This is the lower half of a toy walker's turret. Datum: the turret's axis and the running face on which it turns, with x, y in mm. The face is the top of a fixed toothed ring, 75.4 mm across inside its teeth and 86 mm outside. The hub's round opening is 57.9 mm across, from 8 to 10 mm below the face. A retaining ring screws on 10.2 mm below it, at 25.4 mm radius (80°, 200°, 320°).

Above, it carries:
- a gear drive that hangs through the floor, x -6 to 22, y -23 to 19, on feet at (-10.3, -17), (-10.3, 4.5), (26.5, 11), 9 mm up;
- the drive's motor, whose rear bearing boss ends at x 54.4, y -7.5, 26.2 mm up, and needs a stop behind it, between two tabs that reach x 56.1;
- a 10.4 mm pinion journal at (-29.8, 17.2), pushed by 31 N;
- two 2 mm gear pins at (-18.8, 27.4) and (-6.0, 32.6);
- their lid, 12.7 mm up, at (-40, 2), (-14.7, 12.3), (22, 33);
- the lid's motor, whose 2 mm shaft reaches down into the floor at (7.2, 33.4), to 0.7 mm above the running face;
- a board, 8.5 mm up, at (-43, -8), (-20.5, -35.5), (19.5, -33.5);
- a 28 mm speaker facing down at (-86, 0).

The upper shell meets it 19.5 mm up and screws on at (32, ±27), 31 mm up, and (-72, ±21), 24.5 mm up. Lifting by the turret pulls 30 N. 100,000 a year.

So many places in one plane call for one moulding, so that a single tool holds the gear centres. ABS is stiff enough and gives a clean outside. It parts on the seam, and everything draws straight up or down.

The floor is 1.9 mm thick and the walls 1.8 mm. A neck of 57.6 mm passes the hub's opening with 0.15 mm a side and ends 0.2 mm below the roof, where three bosses take the ring's screws. A rib across the neck bears the hanging drive.

The journal runs in a plain 10.6 mm hole in the floor. The gear pins stand in 1.97 mm seats. Bosses above the floor and 2.3 mm below it lengthen the grip to about 6 and 3.4 mm, so the pins stay upright until the lid takes their tops.

Lid, drive and board stand on drafted posts with pilots for 2.6 mm screws.

A rib stands behind the drive's motor as its stop. Up to the seam it runs into the end wall and the sloping floor. Standing free, it would leave a slit some 10 mm deep and only 0.05 to 0.3 mm wide at the wall, and a gap of up to 0.25 mm under its inner edge, and neither can be moulded. It thins evenly toward the wall, to 1.1 mm at the wall's foot and, by its draft, 0.85 mm at the seam, to spare the end face a sink mark; above the seam it stands about 0.3 mm clear of the upper shell. Under the nose a grille plate with 3 mm holes carries the speaker's seat.

The model, in build123d:

```python
"""Lower shell. Floor, neck and both bulges; the nose's grille plate lies inside the upper shell's rim.

Heights are those of the whole walker: the running face lies at z = 137.
"""

import cmath
import math
from typing import NamedTuple
from build123d import *

ADD, CUT = Mode.ADD, Mode.SUBTRACT
WALL, DRAFT, FINE_DRAFT = 1.8, 1.0, 0.6


class Screw(NamedTuple):
    """A pan-head screw for plastics and the holes that it needs."""
    d: float
    head: float
    high: float
    pilot: float
    clear: float
    recess: float
    boss: float


LARGE = Screw(2.6, 4.9, 2.16, 2.1, 2.8, 5.4, 5.6)
CLOSE_PLAY = 0.2
ROOF_Z = 127
PLATE_T = 2
NECK_R = 28.8
FLOOR_Z = 137.1
SEAM_Z = 156.5
FLOOR_TOP = FLOOR_Z + 1.9
TURRET_R, CONE_ANGLE = 49, 38
BOX_X1 = 59.4
BOX_Y = 23.2
BULGE_X, BULGE_Y, NOSE_X, NOSE_Y, NOSE_CORNER = -64.2, 34, -106.5, 24.5, 12
GROOVE_PITCH, GROOVE_W, GROOVE_DEEP, GROOVES = 7.3, 1.2, 0.5, 6
DECK_SCREWS, DECK_JOINT_Z = [(32, -27), (32, 27)], 168  # in wells from above, so the turret opens while it is on the hub
NOSE_SCREWS, NOSE_JOINT_Z = [(-72, -21), (-72, 21)], SEAM_Z + 5  # from below
RETAINER_SCREWS = [(25.4 * math.cos(math.radians(a)), 25.4 * math.sin(math.radians(a))) for a in (80, 200, 320)]
SPEAKER_X, SPEAKER_D = -86, 28
FINE = 0.6
COARSE = 0.8
MOTOR_Z = 8
PINION_Z = 10
WHEEL_Z = 36
CLUTCH_Z = 40
RING_Z = 96
WHEEL_T = 2.5
SHORT_PINION = 4
GEAR_PIN_D = 2
PIN_SEAT_D = GEAR_PIN_D - 0.03  # holds the pin upright until the lid shuts it in
CLUTCH_LEVELS = (5.3, 7.1, 9.5, 10.3, 13, 20.7, 21.7, 24.7)  # ends of teeth, journal, flange, dogs, wheel, spring, collar, shaft
CLUTCH_ROOM = 1.3
CLUTCH_JOURNAL_D = 10.4
FIRST = FINE * (MOTOR_Z + WHEEL_Z) / 2
MIDDLE = FINE * (PINION_Z + WHEEL_Z) / 2
SECOND = FINE * (PINION_Z + CLUTCH_Z) / 2


class Motor(NamedTuple):
    d: float
    flats: float
    body: float
    cap: float
    tabs: float
    shaft: float
    boss: float
    boss_h: float


GAIT_MOTOR = Motor(24.2, 18.3, 30.8, 6, 3.5, 10, 8, 2)  # size 280


def turn(degrees):
    return cmath.rect(1, math.radians(degrees))


def xy(v):
    return v.real, v.imag


def meet(a, ra, b, rb):
    """The point ra from a and rb from b, right of the line from a to b."""
    d = abs(b - a)
    along = (ra**2 - rb**2 + d**2) / (2 * d)
    return a + (b - a) / d * complex(along, -math.sqrt(ra**2 - along**2))


GAIT_ROTOR = -7.5 + 163.2j
CASE_FRONT = 21.8
MOTOR_FLOAT = 0.35
CASE_FEET, CASE_FOOT_Z = [(-10.3, -17), (-10.3, 4.5), (26.5, 11)], 146
YAW_CLUTCH = COARSE * (RING_Z - PINION_Z) / 2 * turn(150)
YAW_GEAR = meet(0, 33.2, YAW_CLUTCH, SECOND)
YAW_LONG_GEAR = meet(0, 33.2, YAW_GEAR, MIDDLE)
YAW_ROTOR = meet(0, 34.2, YAW_LONG_GEAR, FIRST)
YAW_CLUTCH_Z = 132
YAW_PIN_Z = 136
YAW_WHEEL_Z = 139.6
YAW_LID_Z = 149.7
YAW_GEAR_Z = YAW_CLUTCH_Z + CLUTCH_LEVELS[4] + CLUTCH_ROOM + WHEEL_T  # the top of its wheel
YAW_SCREWS = [(-40, 2), (-14.7, 12.3), (22, 33)]
BOARD_Z = 145.5
BOARD_SCREWS = [(-43, -8), (-20.5, -35.5), (19.5, -33.5)]


def outline(points):
    """A face from corners (x, y) or (x, y, radius)."""
    corners = [complex(p[0], p[1]) for p in points]
    ends, edges = [], []
    for k, p in enumerate(points):
        c, r = corners[k], p[2] if len(p) > 2 else 0
        u, v = corners[k - 1] - c, corners[(k + 1) % len(points)] - c
        u, v = u / abs(u), v / abs(v)
        half = abs(cmath.phase(v / u)) / 2
        ends.append((c + u * r / math.tan(half), c + (u + v) / abs(u + v) * r * (1 / math.sin(half) - 1), c + v * r / math.tan(half)) if r else (c, None, c))
    for k, (a, mid, b) in enumerate(ends):
        if mid is not None:
            edges.append(Edge.make_three_point_arc(xy(a), xy(mid), xy(b)))
        edges.append(Edge.make_line(xy(b), xy(ends[(k + 1) % len(ends)][0])))
    face = Face(Wire(edges))
    return face if face.normal_at().Z > 0 else -face


def inset(points, by):
    """The corners of an anticlockwise outline, moved in."""
    corners, moved = [complex(p[0], p[1]) for p in points], []
    for k, p in enumerate(points):
        u, v = corners[k] - corners[k - 1], corners[(k + 1) % len(points)] - corners[k]
        u, v = u / abs(u), v / abs(v)
        bend = cmath.phase(v / u)
        radius = max(p[2] - math.copysign(by, bend), 0.3) if len(p) > 2 and p[2] else 0
        moved.append((*xy(corners[k] + 1j * (u + v) / abs(u + v) * by / math.cos(bend / 2)), radius))
    return moved


def box(x0, y0, x1, y1, r=0):
    return [(x0, y0, r), (x1, y0, r), (x1, y1, r), (x0, y1, r)]


def prism(face, z0, z1, draft=DRAFT):
    """The face as it is at z0, drawn to z1 and narrowing by the draft."""
    face = face if isinstance(face, (Face, Compound)) else outline(face)
    way = Vector(0, 0, abs(z1 - z0))
    solid = Solid.extrude_taper(face, way, draft) if draft else Solid.extrude(face, way)
    return Pos(0, 0, z0) * (solid if z1 > z0 else solid.mirror(Plane.XY))


def pad(face, z0, z1, mode=ADD, draft=DRAFT):
    add(prism(face, z0, z1, draft), mode=mode)


def peg(at, d, z0, z1, draft=FINE_DRAFT):
    """A round boss or core pin, d across at z0 and narrowing toward z1."""
    at, high = xy(at) if isinstance(at, complex) else at, abs(z1 - z0)
    plane = Plane((*at, z0), x_dir=(1, 0, 0), z_dir=(0, 0, z1 - z0))
    return Solid.make_cone(d / 2, d / 2 - high * math.tan(math.radians(draft)), high, plane) if draft else Solid.make_cylinder(d / 2, high, plane)


def boss(at, d, z0, z1, draft=FINE_DRAFT, mode=ADD):
    """At one place, or at each of a list."""
    add([peg(place, d, z0, z1, draft) for place in (at if isinstance(at, list) else [at])], mode=mode)


def hole(at, d, z0, z1, draft=0):
    boss(at, d, z0, z1, draft, CUT)


def lead_in(at, d, z, into, size=0.3):
    """A chamfer at the mouth of a hole; into is 1 or -1 along z."""
    hole(at, d + 2 * size, z, z + into * (size + 0.05), 45)


def pilot(at, screw, z0, z1):
    deep = abs(z1 - z0) > 7.5
    hole(at, screw.pilot + 0.06 * deep, z0, z1, FINE_DRAFT * deep)
    lead_in(at, screw.pilot, z0, math.copysign(1, z1 - z0))


def stack(levels):
    """A faceted solid through outlines (z, corners)."""
    return Solid.make_loft([Pos(0, 0, z) * outline(corners).outer_wire() for z, corners in levels], ruled=True)


def turned(profile, axis=Axis.Z):
    """A solid of revolution from corners (radius, z), or (x, radius) about X."""
    return Solid.revolve((Plane.XZ if axis == Axis.Z else Plane.XY) * outline(profile), 360, axis)


def cone(less=0, low=FLOOR_Z):
    """The underside of the turret's two bulges."""
    slope = math.tan(math.radians(CONE_ANGLE))
    r = lambda z: TURRET_R - 0.4 + (z - FLOOR_Z) / slope - less / math.sin(math.radians(CONE_ANGLE))
    return turned([(0, low), (r(low), low), (r(SEAM_Z + 1), SEAM_Z + 1), (0, SEAM_Z + 1)])


def nose_plan(less=0):
    return inset([(-25, -BULGE_Y), (-25, BULGE_Y), (BULGE_X - 3, BULGE_Y, 20), (NOSE_X, NOSE_Y, NOSE_CORNER), (NOSE_X, -NOSE_Y, NOSE_CORNER), (BULGE_X - 3, -BULGE_Y, 20)], less)


def grooves(z0, z1):
    """The upright grooves of the turret's left face; they run out at z0."""
    lean = lambda z: abs(z - SEAM_Z) * math.tan(math.radians(DRAFT))
    groove = stack([(z, box(BOX_X1 - lean(z) - GROOVE_DEEP, -w, BOX_X1 + 1, w)) for z, w in ((z0, GROOVE_W / 2 + abs(z1 - z0) * 0.01), (z1, GROOVE_W / 2))])
    add([Pos(0, (k - (GROOVES - 1) / 2) * GROOVE_PITCH) * groove for k in range(GROOVES)], mode=CUT)


def cross_groove(reach=1):
    """The level groove of the left face, half in each shell."""
    half = (GROOVES - 1) / 2 * GROOVE_PITCH + GROOVE_W / 2
    return prism(box(BOX_X1 - GROOVE_DEEP, -half, BOX_X1 + reach, half), SEAM_Z - GROOVE_W / 2, SEAM_Z + GROOVE_W / 2, 0)


def screw_wells(places, face, joint):
    """Wells for the screws that join the shells; each ends in a socket for the other shell's post."""
    way = math.copysign(1, joint - face)
    boss(places, LARGE.recess + 2.8, face + way, joint + way)
    hole(places, LARGE.recess + 0.2, face, joint - way * WALL, FINE_DRAFT)
    hole(places, LARGE.clear, face, joint)
    hole(places, LARGE.boss + 0.2, joint + way, joint)


BULGES = [box(BULGE_X, -BULGE_Y, -20, BULGE_Y), box(20, -BOX_Y, BOX_X1, BOX_Y)]
FLOOR_OPENING = [(-6.6, -23.7, 1), (17.3, -23.7, 1), (17.3, -14, 1), (22.3, -14, 1), (22.3, 17.2, 1), (9.8, 17.2, 0.8), (9.8, 19.2, 0.8), (-6.6, 19.2, 1)]

plate, neck_end = SEAM_Z + WALL, ROOF_Z - 0.2
with BuildPart() as shell:
    boss((0, 0), 2 * TURRET_R, SEAM_Z, FLOOR_Z, DRAFT)
    for plan in BULGES:
        add(prism(plan, SEAM_Z, FLOOR_Z) & cone())
    hole((0, 0), 2 * (TURRET_R - WALL), SEAM_Z, FLOOR_TOP, DRAFT)
    for plan in BULGES:
        add(prism(inset(plan, WALL), SEAM_Z, FLOOR_TOP) & cone(WALL, FLOOR_TOP), mode=CUT)
    grooves(FLOOR_Z, SEAM_Z - 1.8)
    add(cross_groove(), mode=CUT)
    # Grille plate and speaker seat
    pad(outline(nose_plan(WALL + 0.2)) & outline(box(NOSE_X, -40, BULGE_X + WALL, 40)), SEAM_Z, plate, draft=0)
    add(turned([(SPEAKER_D / 2 - 2, plate), (SPEAKER_D / 2 + 1.3, plate), (SPEAKER_D / 2 + 1.3, plate + 1.9), (SPEAKER_D / 2 + 0.1, plate + 1.9), (SPEAKER_D / 2 + 0.1, plate + 1), (SPEAKER_D / 2 - 2, plate + 1)]).moved(Pos(SPEAKER_X, 0)))
    hole([SPEAKER_X + radius * turn(360 / count * k) for radius, count in ((0, 1), (4.6, 6), (9.2, 12)) for k in range(count)], 3, SEAM_Z, plate)
    # Neck
    add(turned([(NECK_R - WALL - 0.2, FLOOR_Z), (NECK_R - WALL, neck_end), (NECK_R - 0.3, neck_end), (NECK_R, neck_end + 0.3), (NECK_R, ROOF_Z + PLATE_T + 0.3), (NECK_R + 0.1, FLOOR_Z)]))
    boss(RETAINER_SCREWS, LARGE.boss, FLOOR_Z, neck_end)
    pilot(RETAINER_SCREWS, LARGE, neck_end, FLOOR_Z)
    pad(box(CASE_FEET[0][0] - 0.7, -25.7, CASE_FEET[0][0] + 0.7, 25.7), FLOOR_Z, neck_end + 1, draft=FINE_DRAFT)  # bears the gear case
    pad(FLOOR_OPENING, FLOOR_Z, FLOOR_TOP, CUT, 0)
    # Yaw train
    hole(YAW_CLUTCH, CLUTCH_JOURNAL_D + CLOSE_PLAY, FLOOR_Z, FLOOR_TOP)
    hole(YAW_ROTOR, 3, FLOOR_Z, FLOOR_TOP)
    for at, gear_foot in ((YAW_GEAR, YAW_GEAR_Z - WHEEL_T - SHORT_PINION), (YAW_LONG_GEAR, YAW_WHEEL_Z)):
        boss(at, 4.4, FLOOR_TOP, gear_foot - 0.15)
        boss(at, 4.4, FLOOR_Z, FLOOR_Z - 2.3, 0)
        hole(at, PIN_SEAT_D, gear_foot, YAW_PIN_Z)
    # Posts for lid, gear case, board and upper shell
    for places, top in ((YAW_SCREWS, YAW_LID_Z), (CASE_FEET, CASE_FOOT_Z), (BOARD_SCREWS, BOARD_Z)):
        boss(places, LARGE.boss, FLOOR_TOP, top)
        pilot(places, LARGE, top, FLOOR_Z + 1.1)
    stop = CASE_FRONT + GAIT_MOTOR.body + GAIT_MOTOR.tabs / 2 + MOTOR_FLOAT  # behind the gait motor
    y, top, root = GAIT_ROTOR.real, GAIT_ROTOR.imag + 1, BOX_X1 - WALL / 2
    rib = [(stop - 0.15, y - 0.9), (root, y - 0.45), (root, y + 0.45), (stop - 0.15, y + 0.9)]  # along the wall 1.1 thick at the foot and, by the draft, 0.85 at the seam
    # From the side: rooted in floor and wall up to the seam, and clear of the upper shell above it
    side = [(stop - 1, 142.6), (BOX_X1, 147), (BOX_X1, SEAM_Z), (BOX_X1 - WALL - 0.3, SEAM_Z), (BOX_X1 - WALL - 0.4, top), (stop - 1, top)]
    add(prism(rib, 143, top + 1, 0.55) & Solid.extrude(Plane.XZ * outline(side), (0, -20, 0)))
    boss(DECK_SCREWS, LARGE.boss + 2.2, FLOOR_TOP, DECK_JOINT_Z - 7)
    boss(DECK_SCREWS, LARGE.boss + 0.1, DECK_JOINT_Z - 7, DECK_JOINT_Z)
    hole(DECK_SCREWS, LARGE.boss - 1.2, FLOOR_Z, DECK_JOINT_Z - 8.8, FINE_DRAFT)
    pilot(DECK_SCREWS, LARGE, DECK_JOINT_Z, DECK_JOINT_Z - 7.4)
    screw_wells(NOSE_SCREWS, SEAM_Z, NOSE_JOINT_Z)

result = shell.part
```
